Where the tiller's post comes through a stacker's plastic hood, the opening needs a neat cover. Zero is the post's axis at the hood's top surface.

The post is 85 across. The hood is 3 thick, curved to R2800 from front to rear, and slopes down rearwards by 5.3° here. It has a slot 90 wide that runs forwards from the axis, as the hood is drawn off rearwards with the post in place. Your piece stays on the hood, so it has to pass the post too. A display housing starts 107 ahead of the axis and reaches from 41 left of it to 69 right of it, and its 85 wide tongue fills the slot later.

Four M4 × 8 screws come up through the hood on a 200 circle, at 45° to the slot. A key switch begins 129 from the axis. There is no load beyond a leaning hand. We need 100 a year.

At 100 a year a mould can't pay, and the sloped, curved underside would be slow to machine. Printed in PA12 powder, the shape costs nothing extra.

It is a shallow disc, 250 across and 11 high, tilted with the hood and cut underneath to the same R2800, so its rim sits down all the way to the front cut. It is hollow, with a skin of about 2.5 and a rim of 3.

An 86 wide way runs from the axis out through the front, 0.5 clear of the post on each side. A 3.5 wall follows the post and both sides of this way, so no thin edge is left there. The front is cut off at 106, 1 short of the display housing. A hollow that ran on to this cut would open on each side of the way, in a mouth about 13 wide and 7.5 high. The housing would hide the right one, but the left one would stay in sight and let dirt in. So the hollow ends at 103, measured along the slope, and a wall 3 to 4 thick closes the front down to the hood.

Four 14 mm bosses hold M4 heat-set inserts. Their holes are blind, so the top stays plain.

CAD program (build123d, mm):

```python
"""Trim flange. Closes the hood round the pedestal. Its origin lies on the steering axis, in the hood's top."""

import math
from build123d import *

X, Y, Z = Vector(1, 0, 0), Vector(0, 1, 0), Vector(0, 0, 1)
CUT = Mode.SUBTRACT
HALF = 425
CREST_Y = -270
CREST_Z = 946
HOOD_CROWN = 2800
LID_CROWN = 600
POD_Y = -388
POD_L = 70
STEER_Y = -530
PEDESTAL_D = 85
FLANGE_D, FLANGE_T, FLANGE_PCD = 250, 11, 200


def at(x=0, y=0, z=0, up=Z, along=None):
    """A place whose z axis points along up."""
    return Plane((x, y, z), x_dir=along or (Y if abs(Vector(up).X) > 0.99 else X), z_dir=up).location


def ring(pcd, count, start=0):
    return [polar(pcd / 2, start + 360 * k / count) for k in range(count)]


def polar(r, angle):
    return r * math.cos(math.radians(angle)), r * math.sin(math.radians(angle))


def outline(*corners, on=Plane.XY):
    """A closed outline; a corner with a third value is rounded to that radius."""
    with BuildSketch(on) as shape:
        Polygon(*[c[:2] for c in corners], align=None)
        for c in corners:
            if len(c) > 2:
                fillet(shape.vertices().sort_by_distance((c[0], c[1], 0))[0], c[2])
    return shape.sketch


def turned(*corners):
    """The half section (radius, z) of a round piece."""
    return outline(*corners, on=Plane.XZ)


def block(x0, x1, y0, y1, z0, z1, r=0, mode=Mode.ADD):
    """A block of the piece in hand, its upright edges rounded to r."""
    shape = outline(*[(x, y, r) if r else (x, y) for x, y in ((x0, y0), (x1, y0), (x1, y1), (x0, y1))], on=Plane.XY.offset(z0))
    extrude(shape, z1 - z0, dir=Z, mode=mode)


def boss(d, points, length, way=Z, mode=Mode.ADD):
    """Cylinders of the piece in hand, from these points along way."""
    with Locations(*[at(*p, up=way) for p in points]):
        Cylinder(d / 2, length, align=(Align.CENTER, Align.CENTER, Align.MIN), mode=mode)


def holes(d, points, depth, way=Z):
    boss(d, points, depth, way, CUT)


def lifted(points, z):
    return [(*p, z) for p in points]


def crown_z(y):
    """Height of the covers' top at y."""
    r = HOOD_CROWN if y < CREST_Y else LID_CROWN
    return CREST_Z - r + math.sqrt(r * r - (y - CREST_Y) ** 2)


def on_hood(x, y, lift=0.0):
    """A place on the hood's top, square to it."""
    up = Vector(0, y - CREST_Y, crown_z(y) - CREST_Z + HOOD_CROWN).normalized()
    return at(*(Vector(x, y, crown_z(y)) + up * lift), up=up)


def crown(radius, wall):
    """All that lies under one of the two arcs of the top, less a wall."""
    return Solid.make_cylinder(radius - wall, 4 * HALF, Plane((-2 * HALF, CREST_Y, CREST_Z - radius), x_dir=-Z, z_dir=X))


INSERT = (5, 6)  # M4 heat-set insert
FLANGE_SCREWS = [(x, STEER_Y + y) for x, y in ring(FLANGE_PCD, 4, 45)]
SLOT_X = PEDESTAL_D / 2 + 2.5


def pedestal_way(half, y, z):
    """Cuts a slot in the piece in hand that runs forwards from the steering axis, which lies at y."""
    holes(2 * half, [(0, y, z - 60)], 120)
    block(-half, half, y, y + 300, z - 60, z + 60, mode=CUT)


tilt, collar = on_hood(0, STEER_Y).orientation, PEDESTAL_D / 2 + 4
with BuildPart() as hollow:
    revolve(turned((collar, -6), (FLANGE_D / 2 - 3, -6), (FLANGE_D / 2 - 3, FLANGE_T - 5.5, 2), (collar, FLANGE_T - 2.5)), Axis.Z)
    block(-collar, collar, 0, FLANGE_D, -6, FLANGE_T, mode=CUT)  # the collar's wall runs on along both sides of the slot
    block(-FLANGE_D / 2, FLANGE_D / 2, POD_Y - POD_L / 2 - 4 - STEER_Y, FLANGE_D, -6, FLANGE_T, mode=CUT)  # leaves a wall of at least 3 behind the front cut
with BuildPart() as disc:
    revolve(turned((0, -6), (FLANGE_D / 2, -6), (FLANGE_D / 2, FLANGE_T - 3, 5), (PEDESTAL_D / 2 + 12, FLANGE_T), (0, FLANGE_T)), Axis.Z)
    add(hollow.part, mode=CUT)
    boss(14, lifted(ring(FLANGE_PCD, 4, 45), -6), FLANGE_T + 3)
with BuildPart() as part:
    add(disc.part, rotation=tuple(tilt))
    with Locations((0, -STEER_Y, -crown_z(STEER_Y))):
        add(crown(HOOD_CROWN, 0), mode=CUT)
    pedestal_way(SLOT_X - 2, 0, 0)
    block(-100, 100, POD_Y - POD_L / 2 - 1 - STEER_Y, FLANGE_D, -30, 30, mode=CUT)
    with Locations(*[Pos(0, -STEER_Y, -crown_z(STEER_Y)) * on_hood(*p) for p in FLANGE_SCREWS]):
        Cylinder(INSERT[0] / 2, 2 * INSERT[1] + 2, mode=CUT)

result = part.part
```
